- Clamps one stiff cable, laid in from the front, to a copper tongue; 160,000 a year.
- Datum: the bolt's axis at the tongue's front face; heights from that face, mm.
- Tongue: one straight edge 13 from the bolt's axis, the other 13 or 16; 2.3 or 3 thick. An M6 bolt from behind reaches up to 9.5 past its face.
- Cable: copper or aluminium, 4.7 to 17.3 bare, up to 20.7 over insulation, parallel to the tongue's edges.
- Clamping screw: M16 with an oval point of 12 radius, tightened to 31 N m.
- The screw's nut slides in along the cable: 24.4 wide from 37.7 up to 42.9, then 19.6 wide up to 49. Its shoulders slope 20°, higher at the outside.
- Insulating walls stand 43 apart across the cable, or 44 apart and 16° askew to it; a cover lies 84 up.
- The tongue may lie in a pocket of the plastic base, 36.5 across the cable and 28 along it, with its rim 3 up.
- 200 A; 600 V; damp air.

At 31 N m the screw pushes with 31/(0.2 × 0.016) = 9.7 kN, and the lug's two walls must hold it. Everything but the bolt hole is one constant section, so it is extruded in 6061-T6, sawn 26 long, drilled, tapped and tinned.

The grooves follow the nut with 0.2 play. Their 20° ledges hook it, so the load pulls the walls inward instead of spreading them. Beside the groove each wall is 5.6 thick, which gives 33 MPa of plain tension; bending comes on top, so this is the place to test.

The seat is 19 wide, for the 17.3 cable, with a floor of 12.3 radius in which the screw's point nests, so no strand of the smallest cable escapes. Small grooves in it bite through oxide. It lies 16 up, which leaves room for a blind M6 hole with 11 of thread.

A 2 mm lip along one edge of the tongue stops the lug turning.

The model, in FreeCAD:

```python
"""Lug."""

from math import cos, radians, sin, tan

import FreeCAD as App
import Part
from FreeCAD import Vector

TONGUE = 26
LUG_W, LUG_L, LUG_H, LUG_FLOOR, LUG_LIP, LUG_TAP = 36, 26, 48, 16, 2, 11  # heights
POINT_R = 12
SEAT_W, SEAT_R = 19, POINT_R + 0.3  # the point nests in the seat and leaves no room for the smallest cable's strands
GROOVE_W, GROOVE_Z, HOOK = 24.8, (37.5, 43), 20  # the nut passes over a cable's insulation and hooks the walls inward
NUT_W = 19.6
NUT_PLAY = 0.2


def rounded(*corners):
    """Face at one sawn end of the lug through corners (x, z), or (x, z, radius) where it is round."""
    points = [Vector(corner[0], -LUG_L / 2, corner[1]) for corner in corners]
    starts, ends, arcs = [], [], []
    for i, corner in enumerate(corners):
        point = points[i]
        start = end = point
        arc = None
        if len(corner) == 3:
            radius = corner[2]
            back = (points[i - 1] - point).normalize()
            ahead = (points[(i + 1) % len(points)] - point).normalize()
            angle = back.getAngle(ahead) / 2
            start = point + back * (radius / tan(angle))
            end = point + ahead * (radius / tan(angle))
            middle = point + (back + ahead).normalize() * (radius / sin(angle) - radius)
            arc = Part.Arc(start, middle, end).toShape()
        starts.append(start)
        ends.append(end)
        arcs.append(arc)
    edges = []
    for i, arc in enumerate(arcs):
        edges.append(Part.LineSegment(ends[i - 1], starts[i]).toShape())
        if arc:
            edges.append(arc)
    return Part.Face(Part.Wire(edges))


def ledge(x):
    """A point on the slanted face by which lug and slide nut hook together."""
    return x, GROOVE_Z[1] + (x - GROOVE_W / 2) * tan(radians(HOOK))


def lug_section():
    half, lip, mouth, groove = LUG_W / 2, TONGUE / 2 + 0.2, NUT_W / 2 + NUT_PLAY, GROOVE_W / 2
    right = [(half, LUG_H, 2.5), (mouth, LUG_H, 1), (*ledge(mouth), 0.4), (*ledge(groove), 0.4),
             (groove, GROOVE_Z[0], 0.8), (SEAT_W / 2, GROOVE_Z[0], 1), (SEAT_W / 2, LUG_FLOOR + SEAT_R)]
    left = [(-x, *rest) for x, *rest in reversed(right)]
    return rounded((lip, 0), (lip, -LUG_LIP, 0.5), (half, -LUG_LIP, 1),  # lies against the tongue's edge
                   *right, *left, (-half, 0, 1))


def lug_seat():
    along = Vector(0, 1, 0)
    centre = Vector(0, -LUG_L / 2, LUG_FLOOR + SEAT_R)
    seat = Part.makeCylinder(SEAT_R, LUG_L, centre, along)
    seat = seat.common(Part.makeBox(SEAT_W, LUG_L, 3 * SEAT_R, centre - Vector(SEAT_W / 2, 0, 1.5 * SEAT_R)))
    serrations = []  # serrations that bite through the cable's oxide
    for angle in (240, 260, 280, 300):
        offset = Vector(SEAT_R * cos(radians(angle)), 0, SEAT_R * sin(radians(angle)))
        serrations.append(Part.makeCylinder(0.5, LUG_L, centre + offset, along))
    return seat.multiFuse(serrations)


lug = lug_section().extrude(Vector(0, LUG_L, 0))
lug = lug.cut(lug_seat())
lug = lug.cut(Part.makeCylinder(3, LUG_TAP))  # M6, blind
lug = lug.cut(Part.makeCylinder(2.5, LUG_TAP + 1.5))

result = lug.removeSplitter()
Part.show(result)
```
